This piece holds both bearings of a small fan and carries its stator. Measure from its lower end.

Two ball bearings, 8 mm outside and 4 mm wide, are glued in flush with the ends at 0 and 24 mm. Their outer rings are 6.6 mm inside. A spring presses the bearings toward each other with about 4 N, so each outer ring needs a stop on its inner side. The 3 mm shaft runs through.

The stator has a 10.06 mm bore and is glued on from 7 mm upward. A circuit board with a 10.4 mm bore passes over the tube and rests at 6 mm. Below that, a plastic base is moulded round the tube in a socket of 15 mm. It must not turn under 9 mN·m or pull out in a knock.

200,000 a year; the motor runs warm, at 12,000 rpm.

The two seats must be true to each other, which calls for turning. Brass C360 cuts fast and cleanly from bar.

The tube is 10 mm outside, which leaves 0.03 mm of glue all round under the stator. Each end has a seat of 8.02 mm, 4 mm deep, with a 0.2 mm chamfer to lead the bearing in. The 7 mm bore between them leaves shoulders about 0.5 mm wide that touch only the outer rings. The wall round the seats is about 1 mm at its thinnest.

For the plastic there is a foot 11 mm across and 5 mm high. Its knurl resists turning: 9 mN·m is only 1.6 N at its skin. A groove 1.5 mm wide and 0.5 mm deep fills with plastic and locks the tube lengthwise. The foot ends below the board, which passes over the 10 mm part.

The model, in FreeCAD:

```python
"""Bearing tube."""

import FreeCAD as App
import Part
from FreeCAD import Vector

BEARING_D = 8
BEARING_W = 4
TUBE_L = 24
TUBE_D = 10
TUBE_BORE = 7
SEAT_D = BEARING_D + 0.02
FOOT_D = 11
FOOT_H = 5
FOOT_GROOVE = 1.5
CHAMFER = 0.2


def tube_outside():
    foot = Part.makeCylinder(FOOT_D / 2, FOOT_H)  # knurled
    groove = Part.makeCylinder(
        FOOT_D / 2, FOOT_GROOVE, Vector(0, 0, (FOOT_H - FOOT_GROOVE) / 2)
    )
    tube = Part.makeCylinder(TUBE_D / 2, TUBE_L)
    top_edges = [e for e in tube.Edges if e.CenterOfMass.z > TUBE_L - 0.01]
    tube = tube.makeChamfer(CHAMFER, top_edges)
    return foot.cut(groove).fuse(tube).removeSplitter()


bore = Part.makeCylinder(TUBE_BORE / 2, TUBE_L)
top_seat = Part.makeCylinder(SEAT_D / 2, BEARING_W, Vector(0, 0, TUBE_L - BEARING_W))
bottom_seat = Part.makeCylinder(SEAT_D / 2, BEARING_W)
body = tube_outside().cut(bore).cut(top_seat).cut(bottom_seat)

# mouths of the two bearing seats
seat_edges = [
    e
    for e in body.Edges
    if isinstance(e.Curve, Part.Circle)
    and abs(e.Curve.Radius - SEAT_D / 2) < 0.001
    and (abs(e.Curve.Center.z) < 0.001 or abs(e.Curve.Center.z - TUBE_L) < 0.001)
]
result = body.makeChamfer(CHAMFER, seat_edges)
Part.show(result)
```
